Joins a landing leg to a frame corner on an agricultural drone that is often set down hard.

Datum: the point on the frame's flat underside below the crossing of two beams.

- Two M5 threaded posts end 3.25 mm above the underside, behind 5.5 mm holes in a 3 mm plate, at 8 mm and 40 mm inboard of the datum along one beam, and at 40 mm and 8 mm along the other.
- The leg is a 30 mm tube with a 1.5 mm wall. Its upper end lies 7 mm straight below the datum. From there it leans outward by 12.6 degrees, midway between the two beams' directions.
- Worst load: 1,020 N upward at the foot, which stands 86 mm outboard and 17 mm inward of the leg's upper end.
- The leg must not pull out or turn, and must be replaceable.
- One shape should serve all four corners.
- Mud, fertiliser and daily washing.

Quantity: 8,000 a year.

A leaning cup under a flat flange is awkward to mill from solid, and 8,000 a year pay for a die. I cast it in A380 and draw it along the leg, so the core forms the cup directly and the die parts at the flange's face.

The bore is machined to 30.2 mm over 32 mm of depth, and the tube's end stands on a shoulder, so landing loads don't hang on the bolt. One M5 cross bolt, 17.4 mm down the leg, stops it from turning or pulling out. Its pads are milled flat, 38 mm apart.

The foot's load makes about 89 N m at the socket. In a ring of 38 mm outside and 30.2 mm inside that is 28 MPa, low for this alloy.

The 6 mm flange reaches inboard to both posts, and a rib ties it to the cup. The part is symmetrical about the plane of the lean, so it fits every corner. Powder coat keeps fertiliser off the casting, except in the bore: 0.06 to 0.1 mm of coat would fill the 0.1 mm gap round the leg. The bore is masked, and greased when the leg goes in.

CAD program (build123d, mm):

```python
"""Leg socket. The leg's end stands on a shoulder at z = 0, and the origin is 7 mm straight below the datum on the frame. z runs up the leg, and x points to the side to which the leg leans."""

import functools
from math import atan, cos, degrees, radians, sqrt, tan
from build123d import *

ARM_HEIGHT = 610
CLEAR = {3: 3.4, 4: 4.5, 5: 5.5, 6: 6.6, 8: 9}
DRAFT = 1.5
CORE_DRAFT = 3
STOCK = 0.5
BEAM_H = 60
PLATE_T = 3
FRAME_TOP = BEAM_H / 2 + PLATE_T
POST_INSET = 8
SOCKET_REACH = 40
LEG_D = 30
LEG_SPLAY = 86
LEG_TOP = -40
FOOT_D = 52
LEG_DROP = ARM_HEIGHT + LEG_TOP - FOOT_D / 2
LEG_LEAN = degrees(atan(LEG_SPLAY * sqrt(2) / LEG_DROP))
LEG_SOCKET_W, LEG_SOCKET_H, LEG_FLANGE_T, LEG_BOLT_DEPTH, LEG_RIB, LEG_PAD = 38, 32, 6, 17, 4, 13
HIGH = (Align.CENTER, Align.CENTER, Align.MAX)
SIDES = (1, -1)


def spun(outline):
    """A body of revolution about Z from its (radius, height) corners."""
    with BuildPart() as part:
        with BuildSketch(Plane.XZ):
            Polygon(*outline, align=None)
        revolve(axis=Axis.Z)
    return part.part


def turned_solid(profile):
    return spun([(0, profile[0][1]), *profile, (0, profile[-1][1])])


def narrowed(radius, depth, draft=CORE_DRAFT):
    return radius - depth * tan(radians(draft))


def rounded_outline(corners):
    """A flat face from (x, y) or (x, y, radius) corners."""
    with BuildSketch() as sketch:
        Polygon(*[c[:2] for c in corners], align=None)
        for x, y, *radius in corners:
            if radius:
                fillet(sketch.vertices().sort_by_distance((x, y, 0))[0], radius[0])
    face = sketch.face()
    return face if face.normal_at().Z > 0 else -face


LEG_BORE = Location((0, 0, LEG_TOP + FRAME_TOP), (0, -LEG_LEAN, 0))
SOCKET_SCREWS = [(-(SOCKET_REACH + POST_INSET) / sqrt(2), side * (SOCKET_REACH - POST_INSET) / sqrt(2)) for side in SIDES]
LEG_FLANGE = Plane(LEG_BORE.inverse())
LEG_BOLT_Z = -LEG_BOLT_DEPTH / cos(radians(LEG_LEAN))
LEG_CORE = [(LEG_D / 2 - 0.15, -LEG_SOCKET_H), (narrowed(LEG_D / 2 - 0.15, LEG_SOCKET_H, DRAFT), -0.3), (LEG_D / 2 - 2, -0.3), (narrowed(LEG_D / 2 - 2, LEG_SOCKET_H), LEG_SOCKET_H)]


@functools.cache
def leg_socket_casting():
    """A cup with two pads for its bolt, and a ribbed flange that lies against the frame; it is drawn along the leg."""
    r, top = LEG_SOCKET_W / 2, Plane.XY.offset(LEG_SOCKET_W / 2)
    (x, y, z), depth = LEG_FLANGE.from_local_coords(SOCKET_SCREWS[1]), r + LEG_SOCKET_H
    with BuildPart() as socket:
        with BuildSketch(top):
            add(rounded_outline([(x - 10, y - 11, 8), (0, -r), (0, r), (x - 10, 11 - y, 8)]))
        extrude(amount=-depth, taper=DRAFT)
        split(bisect_by=LEG_FLANGE.offset(-LEG_FLANGE_T))
        with BuildSketch(top):
            Circle(r + 0.5)
            RectangleRounded(LEG_PAD, LEG_SOCKET_W + 2 * STOCK + 1.6, 2)
        extrude(amount=-depth, taper=1)
        for z_at, reach, width in ((top.origin.Z, 10 - x - 2, LEG_RIB + 1), (-LEG_SOCKET_H + 4, r - 2, LEG_RIB - 1.5)):
            with BuildSketch(Plane.XY.offset(z_at)):
                Rectangle(reach, width, align=(Align.MAX, Align.CENTER))
        loft()
        split(bisect_by=LEG_FLANGE, keep=Keep.BOTTOM)
        add(turned_solid(LEG_CORE), mode=Mode.SUBTRACT)
    return socket.part


with BuildPart() as socket:
    add(leg_socket_casting())
    Cylinder(LEG_D / 2 + 0.1, LEG_SOCKET_H, align=HIGH, mode=Mode.SUBTRACT)
    with Locations([(0, side * (LEG_SOCKET_W / 2 + 2), LEG_BOLT_Z + 7) for side in SIDES]):
        Box(2 * LEG_PAD, 4, LEG_SOCKET_H, align=HIGH, mode=Mode.SUBTRACT)
    with Locations((0, 0, LEG_BOLT_Z)):
        Cylinder(CLEAR[5] / 2, 2 * LEG_SOCKET_W, rotation=(90, 0, 0), mode=Mode.SUBTRACT)
    with Locations([LEG_FLANGE.location * Pos(at) for at in SOCKET_SCREWS]):
        Cylinder(CLEAR[5] / 2, 4 * LEG_FLANGE_T, mode=Mode.SUBTRACT)

result = socket.part
```
